- One of two supports, above and below, for the foot pin of a cylinder that turns a pipe clamp on a drilling mast.
- Datum: the middle of the mast's front face, x sideways, y rearward.
- The mast is a steel box, 250 mm wide, 200 mm deep and 8 mm in the wall.
- The 40 mm pin stands parallel to the mast at (520, −170).
- A feed chain runs up the front, 61 mm wide over its plates and 67 mm over its pins, between y = −54 and −6. It must stay clear.
- The clamp's lug sweeps past in front, as near as y = −126.
- Load: half the cylinder's 127 kN at relief, so 64 kN along x when it pushes, and 37 kN when it pulls.
- Mud, shocks.
- 80 a year.

The push acts far to one side of a thin-walled box. A bracket on one wall would bend 8 mm plate. So this is a collar right round the mast, welded to all four walls, which then take the load in shear. It is laser cut in one piece from 20 mm S355, with 0.5 mm of clearance a side to slide over the tube as measured. An opening 0.2 mm a side over the nominal size would be too little: EN 10219 lets the tube measure 251.5 × 201.6 mm, which is 1.1 and 1.2 mm too big for it, and its walls may bulge and lean besides. So each mast's tube is measured with a square, from its foot end to the collar's seat, and the largest width and depth found go into the program before its two collars are cut. The program adds the 0.5 mm a side, as the laser's own error can take a few tenths of the gap. With the nominal tube, which stands there now, the opening is 251 × 201 mm.

The pin has only 0.14 mm of play, and a laser errs by a few tenths in plate this thick. A hole cut at its finished 40 mm would leave nothing to bore. So it is cut at 37 mm, and bored to 40 mm in line through both collars once they are welded on.

In front, a slot 84 mm wide and 68 mm deep lets the chain by with at least 7 mm to spare, at the slot's rounded corners. A bridge of 44 mm closes the collar ahead of it and ends at y = −112, which leaves 14 mm to the sweeping lug.

An arm tapers out to the pin, with a long opening where the middle of the plate does little work. Round the 40 mm hole it keeps a 48 mm radius: 64,000/(56 × 20) = 57 MPa. The peak in the collar is estimated at 260 MPa and still has to be tested.

CAD program (CadQuery, mm):

```python
"""Breakout bracket. A collar that is welded to all four walls of the beam, so that they take the cylinder's push in shear."""

import math
import cadquery as cq


def polar(r, degrees, centre=(0, 0)):
    return centre[0] + r * math.cos(math.radians(degrees)), centre[1] + r * math.sin(math.radians(degrees))


EDGE_BREAK = 0.3  # on the cut edges that a hand meets
RAM_PIN_D = 40
BORE_STOCK = 3  # on the hole's diameter; it is bored to the pin's size through both collars after welding
MAST_W, MAST_D, MAST_WALL = 250, 200, 8  # hollow section to EN 10219
MAST_X = MAST_W / 2
TUBE_FOUND = (250, 200)  # the tube's largest width and depth, measured with a square; put in before each mast's collars are cut
COLLAR_GAP = 0.5  # a side, to slide over the tube
AXIS_Y = -520
BREAK_LEVER = 350
BREAK_FOOT = 520
COLLAR_W = 25
COLLAR_FRONT = -112
CHAIN_WAY = (42, -68, 25)
THICK = 20


def lobe(*circles):
    """A plate with the convex outline round circles (x, y, r), given counter-clockwise; r may be 0."""
    pairs = list(zip(circles, circles[1:] + circles[:1]))
    ways = [math.degrees(math.atan2(b[1] - a[1], b[0] - a[0]) - math.acos((a[2] - b[2]) / math.dist(a[:2], b[:2]))) for a, b in pairs]
    wire = cq.Workplane("XY").moveTo(*polar(circles[0][2], ways[-1], circles[0]))
    for k, (a, b) in enumerate(pairs):
        if a[2]:
            turn = (ways[k] - ways[k - 1]) % 360
            wire = wire.threePointArc(polar(a[2], ways[k - 1] + turn / 2, a), polar(a[2], ways[k], a))
        wire = wire.lineTo(*polar(b[2], ways[k], b))
    return wire.close().extrude(THICK)


def panel(x0, x1, y0, y1, r):
    """A rectangular plate with rounded corners."""
    return (
        cq.Workplane("XY", origin=((x0 + x1) / 2, (y0 + y1) / 2, 0))
        .rect(x1 - x0, y1 - y0)
        .extrude(THICK)
        .edges("|Z")
        .fillet(r)
    )


x, pin = MAST_X + COLLAR_W, (BREAK_FOOT, AXIS_Y + BREAK_LEVER)
tube_x, tube_y = TUBE_FOUND[0] / 2 + COLLAR_GAP, TUBE_FOUND[1] / 2 + COLLAR_GAP

result = (
    panel(-x, x + 15, COLLAR_FRONT, MAST_D + COLLAR_W, 15)
    .union(lobe((x, COLLAR_FRONT, 0), (*pin, 48), (x, MAST_D + 10, 0)))
    .cut(panel(-tube_x, tube_x, MAST_D / 2 - tube_y, MAST_D / 2 + tube_y, 2 * MAST_WALL))
    .cut(panel(-CHAIN_WAY[0], CHAIN_WAY[0], CHAIN_WAY[1], MAST_D / 2, CHAIN_WAY[2]))
    .cut(lobe((255, -5, 60), (385, -90, 22)))
    .cut(cq.Workplane("XY").moveTo(*pin).circle((RAM_PIN_D - BORE_STOCK) / 2).extrude(THICK))
    .faces("|Z")
    .edges()
    .chamfer(EDGE_BREAK)
)
```
